- Closes the gap behind a robot vacuum's brush roller, so that swept dirt goes up into the bin and air is drawn from the front.
- Datum: floor below the roller's axis, x forward, z up.
- The bristles turn on a 20.8 mm radius about z 19.
- The mouth's rear edge is at x -20. Behind it a flat ABS face at z 8.8 is free for 4.9 mm.
- Skids close the mouth's ends; they are 160.9 mm apart.
- The robot drives both ways over hard floors, rugs and 15 mm sills, and the lip must give way and spring back.
- One per robot: 50,000 a year.

The section is the same from end to end, so the lip is extruded in EPDM and cut to 160.3 mm, which leaves 0.3 mm at each skid.

A foot 4.7 mm wide and 1 mm thick is glued to the flat behind the mouth. From there a blade leans forward and down at about 43°, as a ramp for the dirt. It ends 11.2 mm behind the roller's axis. The ramp's face passes about 0.3 mm outside the bristle circle, so as drawn the bristles pass close to it without rubbing.

The lowest edge is drawn 0.2 mm above a hard floor. That nearly closes the gap. An extruded profile of this height varies by about 0.4 mm either way, so some lips will touch the floor by up to 0.2 mm, and some will brush the bristles. With rubber of 5 MPa, the tapered blade, 12 mm long, is as stiff as an even one 0.92 mm thick, and resists with only 3 x 5 x 10.4 / 12³ = 0.09 N per mm. But it points forward, so when the robot drives ahead, friction pulls a touching tip back and down against the floor. The tip lies 8.7 mm ahead of the root and 8.1 mm below it, so the drag is slight only while the coefficient of friction stays well below 8.7 / 8.1 = 1.07. Clean, dry rubber on a smooth floor can reach that; the lip then catches, and may fold back under the guard. Whether the tallest lips catch or squeak is still to be tried. If they do, the blade must be 0.5 mm shorter: its edge is then drawn 0.5 mm above the floor and clears it by 0.1 mm at worst, but on the shortest lips a gap of 0.9 mm stays open. The blade thins from about 1.1 mm at the root to 0.6 mm at the tip, so when a rug or sill pushes its tip the bend spreads along the blade, sharpest about halfway, and does not all fall at the root.

The model, in build123d:

```python
"""Floor lip. x is forward and y up, from the floor 32 mm ahead of the roller's axis; z runs along the lip to the right."""

from build123d import *

PLAY = 0.3
ROLLER_X = -32
ROLLER_ENDS = (-79, 76.5)
GUARD_Z = 8.8
GUARD_MOUTH = 40
MOUTH_ENDS = (ROLLER_ENDS[0] - 2.6, ROLLER_ENDS[1] + 2.8)
LIP_FOOT, LIP_TIP, LIP_T = 4.7, (-43.2, 0.6), 1  # the rubber lip is a ramp under the brush circle


def poly(*corners):
    """A corner is (x, y), or (x, y, radius) if it is rounded."""
    with BuildSketch() as sketch:
        Polygon(*[c[:2] for c in corners], align=None)
        for c in corners:
            if len(c) > 2 and c[2]:
                fillet(sketch.vertices().sort_by_distance((*c[:2], 0))[0], c[2])
    return sketch.sketch


MOUTH_REAR = ROLLER_X - GUARD_MOUTH / 2
LIP_L = MOUTH_ENDS[1] - MOUTH_ENDS[0] - 2 * PLAY


def lip_section():
    x, z = LIP_TIP
    return poly((MOUTH_REAR - LIP_FOOT, GUARD_Z), (MOUTH_REAR - LIP_FOOT, GUARD_Z - LIP_T), (MOUTH_REAR - LIP_T / 2, GUARD_Z - LIP_T), (x - 0.4, z - 0.4), (x, z), (MOUTH_REAR, GUARD_Z))


with BuildPart() as lip:
    extrude(lip_section(), LIP_L, dir=(0, 0, 1))

result = lip.part
```
